Top instrument tray of a small rover. Datum: middle of its underside; x forward, y left, mm.

- Side brackets: planes y ±142, M5 at x 0, 15 up.
- Rear struts: plane x −97, M4 at y ±99, ±114, 15 up.
- 3 mm screws from below: (−57,26) (−57,102) (−4,60) (−4,−126) (−53,−53) (−73,−53) (−82,−88) (−82,−122) (21,35) (57,35) (39,79) (87,79) (87,123).
- M3 board standoffs: (−81,35) (−81,93) (−33,35) (−33,93) (−4,−117) (−4,−34) (−4,9).
- Vent grille: centre (3,108), opening 45 mm square with corners of 14 mm radius, 3 mm rivets ±22.5.
- Cable ways: 8 mm (−63,−53); 18 mm (−82,−105) (39,35); 14 mm (65,105); ovals 36 × 16 at (−62,12) lengthwise, (−4,35) crosswise.
- Spare M3 fixings around the edge for users' sensors.
- A turning camera sweeps to x 102.
- Load 1.8 kg, threefold over bumps.
- 20 a year.

Everything bolts to a floor or to upright faces 15 mm up, so I fold a tray from one sheet of 1.5 mm 5052. It is 194 × 284 mm, and its front at x 97 clears the camera's sweep by 5 mm.

The rims are 26 mm high and do the carrying. With 53 N in the middle of the 284 mm span the moment is 3.8 N m. The front and rear rims together have 2 × 1.5 × 26²/6 = 338 mm³, so they see 11 MPa. The row of holes at 15 mm lies near their mid-height, where bending stress is least.

Laser cutting puts the whole hole pattern in one blank at no extra set-up, which suits 20 a year. Bracket and strut holes take clinch nuts; the 4.2 mm floor holes take clinched standoffs. Spare 3.2 mm holes in all four rims serve users' sensors. Hands reach in often, so the rims, corners and vent opening have their edges broken before blue anodising.

CAD program (FreeCAD, mm):

```python
"""Upper tray."""

import math

import FreeCAD as App
import Part
from FreeCAD import Vector

SHEET = 1.5
CORNER_GAP = 0.5
CLEAR = {2.2: 2.5, 2.9: 3.2, 3: 3.4, 4: 4.5, 5: 5.5}
CLINCH = {3: (4.2, 6.3, 1.5), 4: (5.4, 7.9, 2), 5: (6.4, 8.7, 2)}  # shank, body, height
STUD_D = 4.2  # self-clinching standoff M3
GROMMET_SMALL, GROMMET_LARGE = (14, 10, 18), (16, 12, 20)  # hole, bore, flange
OVAL_L = 20  # the large grommet is oval: its bore of 12 x 32 passes every plug of the harness
UPPER_L, UPPER_W, UPPER_H, UPPER_Z = 194, 284, 26, 219
UPPER_ROW_Z = 234
RIM_HOLE_D = 3.2
UPPER_SIDE_HOLE_X = 80
UPPER_END_HOLES_Y = (14, 46, 117)
STRUT_TOP_Y = (99, 114)
BAR_L = 195
BAR_X = -4
BAR_Y = -33
CAP_SCREW = 4.5
BAR_PORT = (BAR_X, 35)
CONVERTER_Y = -54
CONVERTER_HOLES = ((-63, 0), (20, 0), (63, 0))
BOX_X = -57
BOX_Y = 64
BOX_SCREW_Y = 38
CONTROLLER_L = 56
CONTROLLER_W = 66
CONTROLLER_INSET = 4
BOX_PORT = (-62, 12)
CAN_X = -43
CAN_Y = -53
CAN_SCREWS = (10, 30)
CAN_PORT = 20
ADAPTER_X = -82
ADAPTER_Y = -105
ADAPTER_SCREW_Y, LEAD_HOLE_D, PLUG_HOLE_D = 17, 8, 18  # a USB-A plug passes the larger hole
PUCK_X = 39
PUCK_Y = 35
PUCK_SCREW_X = 18
VENT_L = 54
VENT_W = 54
VENT_X = 3
VENT_Y = 108
VENT_MARGIN, VENT_CORNER, RIVET_D = 4.5, 14, 3
SWITCH_L = 60
SWITCH_W = 56
SWITCH_X = 63
SWITCH_Y = 101
SWITCH_SCREW_INSET = 6
SWITCH_PORT = (65, 105)
X, Y, Z = Vector(1, 0, 0), Vector(0, 1, 0), Vector(0, 0, 1)
BOTH = (-1, 1)


def corners(length, width, inset, centre=(0, 0)):
    return [(centre[0] + a * (length / 2 - inset), centre[1] + b * (width / 2 - inset)) for a in BOTH for b in BOTH]


def at_z(points, z):
    return [(x, y, z) for x, y in points]


CONVERTER_SCREWS = [(BAR_X - y, CONVERTER_Y + x) for x, y in CONVERTER_HOLES]
CONTROLLER_SCREWS = corners(CONTROLLER_L, CONTROLLER_W, CONTROLLER_INSET, (BOX_X, BOX_Y))
BOX_POSTS = [(BOX_X, BOX_Y + b * BOX_SCREW_Y) for b in BOTH]
BAR_SCREWS = [(BAR_X, BAR_Y + b * (BAR_L / 2 - CAP_SCREW)) for b in BOTH]
SADDLE_SCREWS = [(CAN_X - z, CAN_Y) for z in CAN_SCREWS]
ADAPTER_SCREWS = [(ADAPTER_X, ADAPTER_Y + b * ADAPTER_SCREW_Y) for b in BOTH]
PUCK_SCREWS = [(PUCK_X + a * PUCK_SCREW_X, PUCK_Y) for a in BOTH]
SWITCH_SCREWS = [p for k, p in enumerate(corners(SWITCH_L, SWITCH_W, SWITCH_SCREW_INSET)) if k != 1]
VENT_RIVETS = corners(VENT_L, VENT_W, VENT_MARGIN)


def holes(points, way, d, depth):
    return [Part.makeCylinder(d / 2, depth, Vector(*p), way) for p in points]


def oval(point, along, d):
    """A hole of width d through sheet, for the large grommet."""
    a, b = point - along * (OVAL_L / 2), point + along * (OVAL_L / 2)
    tip, out = along * (d / 2), Z.cross(along) * (d / 2)
    wire = Part.Wire([
        Part.LineSegment(a - out, b - out).toShape(),
        Part.Arc(b - out, b + tip, b + out).toShape(),
        Part.LineSegment(b + out, a + out).toShape(),
        Part.Arc(a + out, a - tip, a - out).toShape(),
    ])
    return Part.Face(wire).extrude(Z * SHEET)


def bent(across, height, t, y):
    """The section at y of a strip of thickness t with both ends bent up."""
    s = across / 2
    c = s - 2 * t  # centre of the bends, at height 2 * t
    outer, inner = 2 * t * math.sqrt(0.5), t * math.sqrt(0.5)

    def line(x1, z1, x2, z2):
        return Part.LineSegment(Vector(x1, y, z1), Vector(x2, y, z2)).toShape()

    def arc(x1, z1, x2, z2, x3, z3):
        return Part.Arc(Vector(x1, y, z1), Vector(x2, y, z2), Vector(x3, y, z3)).toShape()

    return Part.Face(Part.Wire([
        line(-s, height, -s, 2 * t),
        arc(-s, 2 * t, -c - outer, 2 * t - outer, -c, 0),
        line(-c, 0, c, 0),
        arc(c, 0, c + outer, 2 * t - outer, s, 2 * t),
        line(s, 2 * t, s, height),
        line(s, height, s - t, height),
        line(s - t, height, s - t, 2 * t),
        arc(s - t, 2 * t, c + inner, 2 * t - inner, c, t),
        line(c, t, -c, t),
        arc(-c, t, -c - inner, 2 * t - inner, -s + t, 2 * t),
        line(-s + t, 2 * t, -s + t, height),
        line(-s + t, height, -s, height),
    ]))


def folded_box(length, width, height, t):
    """A floor with four flanges, closed corners and corner reliefs."""
    relief = 2.5 * t
    parts = []
    for across, along, angle in ((length, width, 0), (width, length, 90)):
        reach = along / 2 - relief
        strip = bent(across, height, t, -reach).extrude(Y * (2 * reach))
        parts.append(strip.rotated(Vector(0, 0, 0), Z, angle))
    flange = width - 2 * (t + CORNER_GAP)
    for a in BOTH:
        parts.append(Part.makeBox(t, flange, height - 2 * t, Vector(a * (length - t) / 2 - t / 2, -flange / 2, 2 * t)))
    for b in BOTH:
        parts.append(Part.makeBox(length, t, height - 2 * t, Vector(-length / 2, b * (width - t) / 2 - t / 2, 2 * t)))
    return parts[0].multiFuse(parts[1:]).removeSplitter()


def vent_window():
    length, width = VENT_L - 2 * VENT_MARGIN, VENT_W - 2 * VENT_MARGIN
    window = Part.makeBox(length, width, SHEET, Vector(VENT_X - length / 2, VENT_Y - width / 2, 0))
    return window.makeFillet(VENT_CORNER, [e for e in window.Edges if e.BoundBox.ZLength > SHEET / 2])


row, end, side = UPPER_ROW_Z - UPPER_Z, UPPER_L / 2, UPPER_W / 2
floor = {CLEAR[3]: BOX_POSTS + BAR_SCREWS + SADDLE_SCREWS + ADAPTER_SCREWS + PUCK_SCREWS + [(SWITCH_X + x, SWITCH_Y + y) for x, y in SWITCH_SCREWS],
         STUD_D: CONTROLLER_SCREWS + CONVERTER_SCREWS,
         RIVET_D + 0.2: [(VENT_X + x, VENT_Y + y) for x, y in VENT_RIVETS],
         LEAD_HOLE_D: [(CAN_X - CAN_PORT, CAN_Y)],
         PLUG_HOLE_D: [(ADAPTER_X, ADAPTER_Y), (PUCK_X, PUCK_Y)],
         GROMMET_SMALL[0]: [SWITCH_PORT]}

tray = folded_box(UPPER_L, UPPER_W, UPPER_H, SHEET)
cuts = holes([(0, -side, row)], Y, CLINCH[5][0], UPPER_W)
cuts += holes([(a * UPPER_SIDE_HOLE_X, -side, row) for a in BOTH], Y, RIM_HOLE_D, UPPER_W)
cuts += holes([(end, b * y, row) for b in BOTH for y in UPPER_END_HOLES_Y], -X, RIM_HOLE_D, SHEET)
cuts += holes([(-end, b * y, row) for b in BOTH for y in UPPER_END_HOLES_Y[:2]], X, RIM_HOLE_D, SHEET)
cuts += holes([(-end, b * y, row) for b in BOTH for y in STRUT_TOP_Y], X, CLINCH[4][0], SHEET)
for d, points in floor.items():
    cuts += holes(at_z(points, 0), Z, d, SHEET)
for port, along in ((BOX_PORT, X), (BAR_PORT, Y)):
    cuts.append(oval(Vector(*port, 0), along, GROMMET_LARGE[0]))
cuts.append(vent_window())

result = tray.cut(cuts).removeSplitter()
Part.show(result)
```
